Two taper roller bearings carry the wrist of a palletizing arm on one shaft. This part keeps their inner rings apart and so sets their preload.

- Shaft: 30 mm, pushed in by hand from one side after both bearings are in place. Its end is tapered by 2 mm in radius.
- Inner rings: 30 mm bore, facing each other 34 mm apart.
- Housing between the outer rings: 48 mm bore.
- Until the shaft arrives, nothing else holds this part, and nobody can reach it.
- Grease enters through the housing at mid-length and must reach both bearings.
- Clamp force along the axis: about 25 kN.
- The length is matched to the measured bearings.

150 a year.

The awkward moment is assembly, when the spacer lies loose and out of reach. A plain 36 mm sleeve would drop 6 mm in the 48 mm housing, and the shaft would hit its end. I give it a collar of 46 mm, 8 mm wide, at mid-length. It can then drop only 1 mm. Its 30.5 mm bore still faces the shaft's tapered end, which lifts it onto the axis.

The same 1 mm gap round the collar lets the grease pass to both sides.

The sleeve is 36 mm outside. Its ring section of 287 mm² carries 25 kN at 87 MPa, easy for C45. It is turned from bar, and the ends are ground to the length that gives the preload, nominally 34 mm.

The model, in OpenSCAD:

```openscad
// Wrist spacer.

$fn = 96;

eps = 0.01;
lead_in = 0.5;  // chamfer on seats, spigots and shaft ends

// 32006
bearing_bore = 30;
bearing_cone = 17;

wrist_cone = 34;
wrist_shoulder = 48;

// Ground to the length that sets the preload. Its collar rests in the land between the outer rings until the shaft's lead-in lifts it.
half = wrist_cone - bearing_cone;
od = 36;
bore = bearing_bore + 0.5;
collar_od = wrist_shoulder - 2;
collar_half = 4;

// The half section (radius, z) of a ring from the bore outwards, with its corners chamfered.
module section(d, half, edge = lead_in) {
    inner = bore / 2;
    outer = d / 2;
    polygon([
        [inner + edge, -half],
        [outer - edge, -half],
        [outer, -half + edge],
        [outer, half - edge],
        [outer - edge, half],
        [inner + edge, half],
        [inner, half - edge],
        [inner, -half + edge]
    ]);
}

module spacer() {
    rotate_extrude()
        union() {
            section(od, half);
            section(collar_od, collar_half);
        }
}

spacer();
```
